Origin: tool axis at the body's ridge; Z forward, smallest bore set.
- Holds one CCMT 09T304 insert (80 degrees, 9.525 inscribed circle, 3.97 thick, 7 degree sides) by an M4 × 8 screw. Nose at X −26, edge at Z 24, rake face at Y 0.03.
- Moves 9 mm toward −X, with 0.25 overrun each way.
- Body: groove wall at Y 6, floor at Z −6.5; seat falling 12 degrees from the ridge to a scale flat at Y 22.8, its 52 tick at X 5.5. Another slide beyond Y 0.
- Clamps: fixed M6 × 25 screws at X −9 and 3, Y 11; heads 10 across, washers 1.6 thick. Body threads start at Z −3.5 and need 9 mm engaged.
- A pressed-in 4 × 12 dowel at X 7, Y 3 must reach Z −12.
- Stay inside the bore.
- At the nose: 1,500 N tangential, 600 axial, 300 radial.
- 3,000 a year.

This piece has thin steel around the insert, so a hard case could leave it brittle right through. I mill it from 42CrMo4 and harden it throughout to about 44 HRC, then grind the rib and seat.

The rib is 5.94 mm wide, with 0.03 of play at the groove wall. One 6.6 mm slot passes both clamp screws over the whole travel. The heel under their heads stands at Z 10.5, which leaves 9.4 mm of each screw in the body's thread.

Room for the heads is cut away behind a 5 mm wall. Its round end keeps 1.5 mm of steel behind the pocket's relieved corner. The insert's post is faceted at the back to clear the bore.

The insert screw's hole is offset 0.1 mm toward both pocket walls, so tightening seats the insert. The dowel's hole is 6 deep and steps down to 3.8 mm, which stops the dowel at the right height.

The part in FreeCAD (millimetres):

```python
"""Slide."""

import FreeCAD as App
import Part
from FreeCAD import Vector
from math import radians, sin, tan

BODY_D = 50
BREAK = 0.5
ROOF = 12
GROOVE_W = 12
PLAY = 0.03  # on each side of a rib
SCALE_FLAT = 22.8
CLAMP_XS = (-9, 3)
CLAMP_Y = 11
PIN_D = 4
PIN_IN = 6
PIN_X = 7
PIN_Y = 3
PIN_DRILL_D, PIN_DRILL_DEPTH = 3.8, 8  # runs on above the pin's seat, whose step stops the pin
BORE_MIN = 52
BORE_MAX = 70
OVERRUN = 0.25
TRAVEL = (BORE_MAX - BORE_MIN) / 2
INDEX_X = 5.5
INDEX_L = 5
TICK_DEPTH = 0.15
RIB_END, HEEL_Z, FRONT_Z, EDGE_Z = -6, 10.5, 23.5, 24
RIB_Y = GROOVE_W / 2 - PLAY
HEEL_X, FLANK_X, FRONT_RELIEF = 22, -23.5, 5
BOSS_X, BOSS_CHAMFER = -9, 1.5
WALL_T, WALL_TOP, WALL_FOOT, WALL_R = 5, (-8, 22.2), 15, 3
RECESS_X, RECESS_R = -10, 6.5  # its end is a full round, which keeps 1.5 of steel behind the pocket's corner
RECESS_Y = WALL_T + RECESS_R
FACETS = [(-10, SCALE_FLAT), (-19, 13.8), (-27, 0)]  # the back of the insert's post clears the bore
SLOT_W = 6.6
SLOT_X, SLOT_RUN = (sum(CLAMP_XS) + TRAVEL) / 2, CLAMP_XS[1] - CLAMP_XS[0] + TRAVEL + 4 * OVERRUN
INSERT_IC, INSERT_T, INSERT_CORNER, INSERT_RELIEF, INSERT_NOSE = 9.525, 3.97, 80, 7, 0.4
INSERT_SIDE, INSERT_SKEW = INSERT_IC / sin(radians(INSERT_CORNER)), INSERT_IC / tan(radians(INSERT_CORNER))
TIP_X = -BORE_MIN / 2 - INSERT_NOSE * (1 / tan(radians(INSERT_CORNER / 2)) - 1)
POCKET_CORNER = (TIP_X + INSERT_SIDE + INSERT_SKEW, EDGE_Z - INSERT_IC)
CORNER_RELIEF_D = 4.5
CORNER_RELIEF_IN = 0.5
CORNER_RELIEF = (POCKET_CORNER[0] - CORNER_RELIEF_IN, POCKET_CORNER[1] + CORNER_RELIEF_IN)
SCREW_D = 4
SCREW_PULL = 0.1
SCREW_AT = ((TIP_X + POCKET_CORNER[0]) / 2 + SCREW_PULL / tan(radians(INSERT_CORNER / 2)), EDGE_Z - INSERT_IC / 2 - SCREW_PULL)


def roof_z(y):
    """Height of the seats against the ridge, at y from the axis."""
    return -abs(y) * tan(radians(ROOF))


def polygon(points):
    """Closed wire through the points."""
    return Part.makePolygon([*points, points[0]])


def prism(points, way):
    """Polygon through the points, extruded by the vector way."""
    return Part.Face(polygon(points)).extrude(way)


def engrave(lines, z, way):
    """V lines (x, length) in the scale's flat, running from z along Z."""
    marks = []
    for x, length in lines:
        corners = [(TICK_DEPTH, 0), (0, TICK_DEPTH), (-TICK_DEPTH, 0), (0, -TICK_DEPTH)]
        marks.append(prism([Vector(x + dx, SCALE_FLAT + dy, z) for dx, dy in corners], Vector(0, 0, way * length)))
    return Part.makeCompound(marks)


r, skew = BODY_D / 2, INSERT_SKEW / INSERT_IC
(corner_x, corner_z), (top_x, top_z) = POCKET_CORNER, WALL_TOP

# rib, seat, flat and relieved front
profile = [(PLAY, RIB_END), (RIB_Y, RIB_END), (RIB_Y, roof_z(RIB_Y)), (SCALE_FLAT, roof_z(SCALE_FLAT)),
           (SCALE_FLAT, FRONT_Z - SCALE_FLAT * tan(radians(FRONT_RELIEF))), (PLAY, FRONT_Z)]
slide = prism([Vector(-r, y, z) for y, z in profile], Vector(2 * r, 0, 0))

# round at the heel, faceted behind the insert
slide = slide.common(Part.makeCylinder(r, 2 * r, Vector(0, 0, -r)))
slide = slide.cut(prism([Vector(x, y, -r) for x, y in [*FACETS, (-r - 2, r)]], Vector(0, 0, 2 * r)))

# heel, sloping wall and the flank that follows the insert's side
outline = [(FLANK_X, RIB_END), (HEEL_X, RIB_END), (HEEL_X, HEEL_Z), (WALL_FOOT, HEEL_Z), WALL_TOP, (top_x, r + WALL_R),
           (FLANK_X - skew * (r + WALL_R - corner_z), r + WALL_R), (FLANK_X, corner_z)]
side = prism([Vector(x, 0, z) for x, z in outline], Vector(0, r, 0))
bend = [e for e in side.Edges
        if abs(e.CenterOfMass.x - top_x) < 0.01 and abs(e.CenterOfMass.z - top_z) < 0.01]
slide = slide.common(side.makeFillet(WALL_R, bend))

# room for the screw heads
recess = [Vector(x, y, HEEL_Z) for x, y in [
    (RECESS_X, WALL_T), (r, WALL_T), (r, r), (BOSS_X - BOSS_CHAMFER - r + SCALE_FLAT, r),
    (BOSS_X, SCALE_FLAT - BOSS_CHAMFER), (BOSS_X, RECESS_Y + RECESS_R), (RECESS_X, RECESS_Y + RECESS_R)]]
recess_end = Part.Arc(recess[-1], Vector(RECESS_X - RECESS_R, RECESS_Y, HEEL_Z), recess[0]).toShape()
recess_wire = Part.Wire([*Part.makePolygon(recess).Edges, recess_end])
slide = slide.cut(Part.Face(recess_wire).extrude(Vector(0, 0, r))).removeSplitter()

rim = [e for e in slide.Edges
       if all(abs(v.Z - HEEL_Z) < 0.001 for v in e.Vertexes)
       and e.CenterOfMass.x > BOSS_X / 2 and e.CenterOfMass.y > WALL_T + BREAK]
slope = [e for e in slide.Edges
         if abs(e.CenterOfMass.y - WALL_T) < 0.1 and e.CenterOfMass.x > 0 and e.CenterOfMass.z > HEEL_Z + BREAK]
slide = slide.makeChamfer(BREAK, rim + slope)

# clamp slot
x1, x2 = SLOT_X - SLOT_RUN / 2, SLOT_X + SLOT_RUN / 2
y1, y2 = CLAMP_Y - SLOT_W / 2, CLAMP_Y + SLOT_W / 2
slot = Part.Wire([
    Part.LineSegment(Vector(x1, y1, HEEL_Z), Vector(x2, y1, HEEL_Z)).toShape(),
    Part.Arc(Vector(x2, y1, HEEL_Z), Vector(x2 + SLOT_W / 2, CLAMP_Y, HEEL_Z), Vector(x2, y2, HEEL_Z)).toShape(),
    Part.LineSegment(Vector(x2, y2, HEEL_Z), Vector(x1, y2, HEEL_Z)).toShape(),
    Part.Arc(Vector(x1, y2, HEEL_Z), Vector(x1 - SLOT_W / 2, CLAMP_Y, HEEL_Z), Vector(x1, y1, HEEL_Z)).toShape(),
])
slide = slide.cut(Part.Face(slot).extrude(Vector(0, 0, -r)))

# insert pocket, open at the front and the flank
rise = INSERT_T * tan(radians(INSERT_RELIEF))
shift = rise * INSERT_SIDE / INSERT_IC
mouth = [(corner_x, corner_z), (corner_x - skew * 12, corner_z + 12),
         (corner_x - 14, corner_z + 12), (corner_x - 14, corner_z)]
floor = [(corner_x - shift - skew * rise, corner_z + rise), (corner_x - shift - skew * 12, corner_z + 12),
         (corner_x - 14, corner_z + 12), (corner_x - 14, corner_z + rise)]
pocket = Part.makeLoft([polygon([Vector(x, PLAY, z) for x, z in mouth]),
                        polygon([Vector(x, PLAY + INSERT_T, z) for x, z in floor])], True, True)
slide = slide.cut(pocket)

along_y = Vector(0, 1, 0)
slide = slide.cut(Part.makeCylinder(CORNER_RELIEF_D / 2, INSERT_T, Vector(CORNER_RELIEF[0], PLAY, CORNER_RELIEF[1]), along_y))
slide = slide.cut(Part.makeCylinder(SCREW_D / 2, r, Vector(SCREW_AT[0], 0, SCREW_AT[1]), along_y))

pin_at = Vector(PIN_X, PIN_Y, RIB_END)
slide = slide.cut(Part.makeCylinder(PIN_D / 2, PIN_IN, pin_at))
slide = slide.cut(Part.makeCylinder(PIN_DRILL_D / 2, PIN_DRILL_DEPTH, pin_at))

slide = slide.cut(engrave([(INDEX_X, INDEX_L + 1)], roof_z(SCALE_FLAT) - 1, 1))

result = slide.removeSplitter()
Part.show(result)
```
